- Forearm of a robot that carries 50 kg; 400 a year. Datum: elbow axis x = y = 0, underside z = 0, lift axis x = −450.
- Elbow: reducer 142 across seats at z = 21, twelve M5 on 132. Motor adapter seats at z = 41, spigot 96, rim 120, four M5 on 108.
- Lift axis: guide housing below z = 0, its nut's flange 78 across and up to z = 7; nose plate on z = 72, from x −320 outward; M6 for both at x −450 and −335, y ±63. Dowels (−428, ±66). Pulleys 100 across turn at z 10 to 64; belts run toward the elbow.
- Motor plates: x −196.6, z 66.15; x −113.3, z 53.65. Each: M5 at ±12, ±58; tensioner M6 at −31.5, ±58.
- Cable support: M5 (−42, −67), (2, −67), z 62.
- Cover on z = 84: M4 (35, ±69.5), (72, 0). The stub of its moulding gate hangs at (−180, −78).
- Heat sink below: M4 (−218, ±42), (−156, ±42).
- Stop: 18 mm bolt heads arrive at (−123, ±27), z −14 to −2, against urethane.
- Elbow's zero: a 6 mm pin through this arm and the inner one at (−54, 56).
- Guide towers limit y to ±85 near x −347.
- Loads: 690 N m elbow tilt, 2060 N outward at the tool.

Many seats at different heights must hold their places on one stiff, light body. A sand casting in A356-T6, milled from both sides, does that in one piece.

- It's an open tub, 595 × 168 × 84 mm, with an 8 mm floor and walls that grow from 6 mm at the rim to 10 mm at the floor. Motors and belts drop in from above.
- At the elbow a 20 mm deck lies between the reducer's seat and the motor adapter's, and takes the threads of both.
- The motor plates and the cable support rest on lands that stand 2 mm above their pads and clear of the walls, so a cutter can face them. The cable support's pad at x = 2 is cast only 0.5 mm from the motor adapter's rim, and a sand casting can stray by more. So a clearance 123 mm across is milled about the elbow axis, from z = 41 up, which gives the rim 1.5 mm all round.
- The nose is cut down to z = 72 for the nose plate. A 104 mm bore clears the pulleys by 2 mm all round.
- A keel 24 mm wide and 11 deep under the floor takes the stop bolts. It leaves about 6 mm of urethane between metal and bolt head.

The part in CadQuery (millimetres):

```python
"""Outer arm."""

import math
import cadquery as cq


def polar(radius, angle):
    return radius * math.cos(math.radians(angle)), radius * math.sin(math.radians(angle))


def circle_of(pcd, count, start=0):
    return [polar(pcd / 2, start + 360 * k / count) for k in range(count)]


def both_sides(*points):
    return [(x, side * y) for x, y in points for side in (1, -1)]


def four(x, y):
    return both_sides((x, y), (-x, y))


def symmetric(*half):
    """The corners (x, y, radius) of an outline, from those of its +y half."""
    return [*half, *((x, -y, r) for x, y, r in reversed(half) if y)]


def box_corners(x0, x1, half_width, radius):
    return symmetric((x1, half_width, radius), (x0, half_width, radius))


def inset(corners, by):
    """An anticlockwise outline with every side moved inward."""
    moved = []
    for before, (x, y, r), after in zip(corners[-1:] + corners, corners, corners[1:] + corners):
        a, b = cq.Vector(before[1] - y, x - before[0]).normalized(), cq.Vector(y - after[1], after[0] - x).normalized()
        step = (a + b) * (by / (1 + a.dot(b)))
        moved.append((x + step.x, y + step.y, max(r - math.copysign(1, a.cross(b).z) * by, 1) if r else 0))
    return moved


def rise(run, angle):
    return run * math.tan(math.radians(angle))


OUTER_LINK = 450
PITCH = {3: 0.5, 4: 0.7, 5: 0.8, 6: 1, 8: 1.25, 10: 1.5, 12: 1.75}
TAP_DRILL = {3: 2.5, 4: 3.3, 5: 4.2, 6: 5, 8: 6.8, 10: 8.5, 12: 10.2}
LEAD_IN = 0.5
DOWEL_D = 6
DOWEL_DEPTH = 9
ZERO_PINS = {"J1": (-66, 62), "J2": (-54, 56)}
ZERO_PIN_D = 6
THIN = 1.21
PLATE_T = 6.35
BEND_R = 3
CAST_DRAFT = 1.5
FRAME_80 = dict(square=80, corner=106, flange=8, pilot=70, pcd=90, screw=6, shaft=19, reach=40, key=6, rotor=44, radial=392)
FRAME_60 = dict(square=60, corner=80, flange=7, pilot=50, pcd=70, screw=5, shaft=14, reach=30, key=5, rotor=30, radial=245)
GEAR_32 = dict(d=142, ring=28, height=44, spline_d=110, spline_h=14, outer_pcd=132, inner_pcd=100, screw=5, cup=82, race=116, pilot=112, seals=(117, 87), ratio=80, motor=FRAME_60)
RING_SCREWS = 12
GEARHEAD = dict(length=62.5, adapter=18, pilot=64, pilot_h=7, flange=86, flange_t=4, screws=circle_of(79, 8, 22.5), ratio=20,
                output=40, reach=19.5, output_screws=circle_of(31.5, 8), thread=8, centring=20, centring_h=4)
FLANGE_THREAD = 10
END_THREAD = 10
FRAME_H, FRAME_HALF, FRAME_LEAN, FRAME_WALL, FRAME_FLOOR = 84, 84, 2.5, 6, 8
FRAME = symmetric((FRAME_HALF, FRAME_HALF, 68), (-OUTER_LINK + 15, FRAME_HALF, 30), (-OUTER_LINK - 61, 33, 22))
J2_SEAT, DECK_T, RING_THREAD = 21, 20, 13.5
DECK = symmetric((100, 100, 0), (-58, 100, 0), (-58, 62, 10), (-79, 30, 30))
J2_FLANGE = dict(rim=120, spigot=96, deck=DECK_T, pocket=84, screws=circle_of(108, 4, 45), motor=FRAME_60)
RIM_ROOM_D = 123  # milled above the deck, so that the cable support's pad clears the motor adapter's rim
KEEL, KEEL_H = box_corners(-146, -76, 12, 4), 11
SINK_WEDGE = -222
SINK_REAR = -150
SINK_SCREWS = both_sides((SINK_WEDGE + 4, 42), (SINK_REAR - 6, 42))
NOSE_T = 12
NOSE_HOLE = 82
NOSE_Z = FRAME_H - NOSE_T
NOSE_SCREWS, NOSE_DOWELS, NOSE_THREAD = both_sides((0, 63), (115, 63)), both_sides((22, 66)), 15  # from the lift axis
NOSE_PADS = [(-9, 30, 56), (107, 123, 55)]
SUPPORT_Z, SUPPORT_SCREWS, PAD_THREAD = 62, [(-42, -67), (2, -67)], 12
BELTS = {"J3": dict(length=720, width=16, teeth=24, z=44, span=253.4, web=0), "J4": dict(length=900, width=25, teeth=30, z=12, span=336.7, web=10)}
BELT_ROOM = 1
PULLEY_CHEEK = 1.5
PULLEY_W = {axis: belt["width"] + 2 * BELT_ROOM for axis, belt in BELTS.items()}
PULLEY_ROOM_D, PULLEY_ROOM_Z = 104, 7  # milled in the nose, clear of the flanges
PULLEY_HUB_L = 10
PLATE_SLOTS = four(12, 58)
PLATE_EAR = (22, 48, 66)
ECCENTRIC_D = 19
ECCENTRIC_THREAD = 14
ECCENTRICS = both_sides((-PLATE_EAR[0] - ECCENTRIC_D / 2, PLATE_SLOTS[0][1]))
LAND_H, MOTOR_LAND, LAND_AHEAD, SUPPORT_LAND = 2, (62, 15), 11, (13, 10)  # milled lands that stand clear of the walls
MOTOR_X = {axis: belt["span"] - OUTER_LINK for axis, belt in BELTS.items()}
PLATE_Z = {"J3": BELTS["J3"]["z"] - PULLEY_CHEEK - PULLEY_HUB_L + FRAME_80["reach"] - PLATE_T,
           "J4": BELTS["J4"]["z"] + PULLEY_W["J4"] + PULLEY_CHEEK + GEARHEAD["reach"] - PLATE_T}
COVER_GATE, GATE_POCKET_D, GATE_POCKET_DEPTH, GATE_ROOM = (-180, -78), 19.05, 1, 0.7
GATE_POCKET = (COVER_GATE[0], COVER_GATE[1] - GATE_ROOM + GATE_POCKET_D / 2)
FLUTES = both_sides((35, 69.5), (-391, 60)) + [(72, 0)]
SKIRT = symmetric((132, 86, 0), (144, 130.5, BEND_R + THIN), (74, 130.5, BEND_R + THIN), (-67, 33, BEND_R + THIN))


def outline(corners, z):
    """A polygon with the radius given at each corner."""
    wire = cq.Wire.makePolygon([(x, y, z) for x, y, _ in corners], close=True)
    for x, y, radius in corners:
        if radius:
            corner = cq.Vector(x, y, z)
            nearest = min(wire.Vertices(), key=lambda v: (v.Center() - corner).Length)
            wire = wire.fillet2D(radius, [nearest])
    return wire


def ruled(corners0, z0, corners1, z1):
    """A solid with straight sides between two outlines."""
    return cq.Workplane(obj=cq.Solid.makeLoft([outline(corners0, z0), outline(corners1, z1)], True))


def at(points, z=0, under=False):
    """Places on a face that looks up, or down."""
    return [cq.Location((x, y, z), (1, 0, 0), 180.0 * under) for x, y in points]


def drill_depth(size, thread):
    return thread + 3 * PITCH[size]


def turned(places, profile):
    """Cutters of one (radius, z) profile, at the places."""
    cutter = cq.Workplane("XZ").polyline(profile).close().revolve(360, (0, 0, 0), (0, 1, 0)).val()
    return cq.Workplane().newObject([cutter.moved(place) for place in places])


def blind(places, d, depth):
    """A drilled hole with its point."""
    return turned(places, [(0, 0), (d / 2, 0), (d / 2, -depth), (0, -depth - rise(d / 2, 31))])


def tapped(places, size, thread):
    """A blind tapped hole."""
    r, depth = TAP_DRILL[size] / 2, drill_depth(size, thread)
    return turned(places, [(0, 0), (size / 2, 0), (size / 2, -thread), (r, -thread), (r, -depth), (0, -depth - rise(r, 31))])


def bored(places, d, depth, lead_in=0):
    """A flat-bottomed bore."""
    mouth = [(d / 2 + lead_in, 0), (d / 2, -lead_in)] if lead_in else [(d / 2, 0)]
    return turned(places, [(0, 0), *mouth, (d / 2, -depth), (0, -depth)])


def tapered(corners, z0, z1, draft=CAST_DRAFT):
    """A prism whose outline is given at z1 and grows toward z0."""
    return ruled(inset(corners, -rise(abs(z1 - z0), draft)), z0, corners, z1)


def ring_holes(gear):
    return circle_of(gear["outer_pcd"], RING_SCREWS, 15)


def from_j4(points):
    return [(x - OUTER_LINK, y) for x, y in points]


def from_motor(axis, points):
    return [(MOTOR_X[axis] + x, y) for x, y in points]


def frame_lands():
    """The lands for the motor plates and the cable support: x, y, height, size."""
    motors = [(MOTOR_X[axis] - LAND_AHEAD, side * PLATE_SLOTS[0][1], PLATE_Z[axis], MOTOR_LAND) for axis in BELTS for side in (1, -1)]
    return motors + [(x, y, SUPPORT_Z, SUPPORT_LAND) for x, y in SUPPORT_SCREWS]


def wall_pad(x0, x1, y, height):
    """A pad that grows from a side wall as far in as y."""
    y0, y1 = sorted((y, math.copysign(FRAME_HALF + 10, y)))
    return tapered([(x1, y1, 5), (x0, y1, 5), (x0, y0, 5), (x1, y0, 5)], 0, height)


def frame_casting(stock=0):
    """The tub, parted at its underside; the stock lies on the rim, the lands and the motor flange's seat."""
    top = FRAME_H + stock
    inner = inset(FRAME, FRAME_LEAN + FRAME_WALL)
    room = ruled(inset(inner, rise(FRAME_H - FRAME_FLOOR, CAST_DRAFT)), FRAME_FLOOR, inset(inner, -rise(stock + 1, CAST_DRAFT)), top + 1)
    room = room.edges("<Z").fillet(3)
    room = room.cut(tapered(DECK, 0, J2_SEAT + DECK_T - LAND_H))
    seat_h = J2_SEAT + DECK_T + stock
    seat_r = J2_FLANGE["rim"] / 2 + 1.5
    room = room.cut(cq.Workplane(obj=cq.Solid.makeCone(seat_r, seat_r - rise(seat_h, 2), seat_h)))
    for x, y, height, (length, width) in frame_lands():
        room = room.cut(wall_pad(x - length / 2 - 1, x + length / 2 + 1, y - math.copysign(width / 2 + 1, y), height - LAND_H))
        land = [(x + dx, y + dy, r) for dx, dy, r in box_corners(-length / 2, length / 2, width / 2, 4)]
        room = room.cut(tapered(inset(land, rise(stock, CAST_DRAFT)), height - LAND_H, height + stock))
    for x0, x1, y in NOSE_PADS:
        for side in (1, -1):
            room = room.cut(wall_pad(x0 - OUTER_LINK, x1 - OUTER_LINK, side * y, NOSE_Z + stock))
    for x, y in FLUTES:
        if x > 0:
            flute = cq.Solid.makeCone(7 + rise(FRAME_H, 1.1), 7 - rise(stock, 1.1), top, cq.Vector(x, y, 0))
            room = room.cut(cq.Workplane(obj=flute))
    room = room.cut(tapered(box_corners(-OUTER_LINK + 60, MOTOR_X["J3"] - 44, 3, 2), 0, 3 * FRAME_FLOOR))

    tub = ruled(FRAME, 0, inset(FRAME, FRAME_LEAN * top / FRAME_H), top).cut(room)
    step = SKIRT[0][0] - OUTER_LINK
    notch = [(-2 * OUTER_LINK, NOSE_Z + stock), (step - stock, NOSE_Z + stock), (step - 0.8 * stock, top), (-2 * OUTER_LINK, top)]
    tub = tub.cut(cq.Workplane("XZ").polyline(notch).close().extrude(FRAME_HALF, both=True))
    return tub.union(tapered(KEEL, 0, -KEEL_H, 3))


frame = (
    frame_casting()
    .cut(bored(at([(0, 0)], under=True), GEAR_32["d"], J2_SEAT, LEAD_IN))
    .cut(bored(at([(0, 0)], J2_SEAT + DECK_T), J2_FLANGE["spigot"], DECK_T, LEAD_IN))
    .cut(bored(at([(0, 0)], FRAME_H), RIM_ROOM_D, FRAME_H - J2_SEAT - DECK_T))
    .cut(tapped(at(ring_holes(GEAR_32), J2_SEAT, under=True), GEAR_32["screw"], RING_THREAD))
    .cut(tapped(at(J2_FLANGE["screws"], J2_SEAT + DECK_T), 5, FLANGE_THREAD))
)
for axis, z in PLATE_Z.items():
    frame = frame.cut(tapped(at(from_motor(axis, PLATE_SLOTS), z), 5, PAD_THREAD))
    frame = frame.cut(tapped(at(from_motor(axis, ECCENTRICS), z), 6, ECCENTRIC_THREAD))
frame = (
    frame
    .cut(tapped(at(SUPPORT_SCREWS, SUPPORT_Z), 5, PAD_THREAD))
    .cut(tapped(at([p for p in FLUTES if p[0] > 0], FRAME_H), 4, END_THREAD))
    .cut(tapped(at(from_j4(NOSE_SCREWS), NOSE_Z) + at(from_j4(NOSE_SCREWS), under=True), 6, NOSE_THREAD))
    .cut(blind(at(from_j4(NOSE_DOWELS), under=True), DOWEL_D, DOWEL_DEPTH + 2))
    .cut(bored(at(SINK_SCREWS, under=True), 4, FRAME_FLOOR + 1))
    .cut(bored(at(from_j4([(0, 0)]), under=True), NOSE_HOLE, FRAME_FLOOR + 1))
    .cut(bored(at(from_j4([(0, 0)]), NOSE_Z), PULLEY_ROOM_D, NOSE_Z - PULLEY_ROOM_Z))
    .cut(bored(at([ZERO_PINS["J2"]], under=True), ZERO_PIN_D, J2_SEAT + DECK_T))
    .cut(bored(at([GATE_POCKET], FRAME_H), GATE_POCKET_D, GATE_POCKET_DEPTH))
)

result = frame
```
